A robot's swing ends against a steel post that bends and is then replaced. Design what holds the post's foot under the pedestal's deck; 200 a year. Measure down from the deck plate's underside, on the post's axis. The post is 32 mm in diameter and ends at 40 mm. Its end has a central M12 thread, 24 mm deep, and a 4 mm dowel 11 mm off centre that sticks out 8 mm and must keep the post from turning. The part is welded to the deck. A seat plate beside it, 15 mm thick and against the deck's underside, has its edge 22 mm from the axis and in it a round notch of 56 mm diameter about the same axis, and a rail's face stands 38 mm away. The post bends under 14 kN, applied 154 mm above the deck's underside and along the seat plate's edge, either way. A fitter must be able to change it from below with a hex key.

The socket outlives the post, so it has to be the stouter of the two. With 40 mm of depth, the post levers against the mouth with about 14 × (154 + 40) / 40 = 68 kN. I therefore use nearly all the room that the notch gives: 52 mm outside, which leaves 2 mm of gap and a wall of 9.9 mm.

That gap is too narrow for a fillet weld, so about 100° of the socket's rim, beside the seat plate, stays unwelded. The other 260° must carry 14 × 0.154 = 2.16 kN m. The load runs along the plate's edge, so the unwelded part would have helped little, and a throat of 6 mm is stressed to about 195 MPa, where a fillet on S235 may take 208 MPa. With 5 mm it would be about 230 MPa, which is too much. I therefore call for a throat of 6 mm round the whole 260°, and for the socket to be welded before the rail is fitted, as the rail stands only 12 mm from it. The weld's leg of 8.5 mm then leaves 3.5 mm to the rail. The program's heading notes both for the welder.

It is turned from S235 bar, which welds to the deck without preheat. The bore is 32.2 mm, so a new post drops in by hand, with a 0.5 mm chamfer at its mouth. The weld can draw the mouth in, so a post is tried in the socket after welding, and a tight bore is ground out until the post drops in.

A 10 mm floor closes the bottom. The post stands on it and an M12 screw pulls it down through a 13.5 mm hole. The floor is also thicker than the dowel's 8 mm, so the dowel doesn't stick out below; only the screw's head does, by 12 mm. The dowel's hole is 4.5 mm, which lets the post turn by about 1.3° either way and needs no reaming.

The part in CadQuery (millimetres):

```python
"""Post socket. z = 0 is the deck plate's underside, and z points up.

The post's own heights (POST_FOOT, POST_THREAD, POST_PIN) run from the deck's top, 15 mm higher.
Weld to the deck: fillet of 6 mm throat round the 260° clear of the seat plate, before the rail is fitted.
"""

import cadquery as cq

CLEAR = {3: 3.4, 4: 4.5, 5: 5.5, 6: 6.6, 8: 9, 10: 11, 12: 13.5}
LEAD_IN = 0.5

POST_D = 32
SOCKET_D, SOCKET_DEEP, SOCKET_FLOOR = 52, 40, 10
POST_PIN = (11, 0)  # the dowel's hole in the post's end
SOCKET_PROFILE = [
    (CLEAR[12] / 2, -SOCKET_DEEP - SOCKET_FLOOR),
    (SOCKET_D / 2, -SOCKET_DEEP - SOCKET_FLOOR),
    (SOCKET_D / 2, 0),
    (POST_D / 2 + 0.6, 0),
    (POST_D / 2 + 0.1, -LEAD_IN),
    (POST_D / 2 + 0.1, -SOCKET_DEEP),
    (CLEAR[12] / 2, -SOCKET_DEEP),
]

socket_pin = (
    cq.Workplane("XY", origin=(0, 0, -SOCKET_DEEP - SOCKET_FLOOR))
    .pushPoints([POST_PIN])
    .circle(CLEAR[4] / 2)
    .extrude(SOCKET_FLOOR)
)

result = (
    cq.Workplane("XZ")
    .polyline(SOCKET_PROFILE)
    .close()
    .revolve(360, (0, 0, 0), (0, 1, 0))
    .cut(socket_pin)
)
```
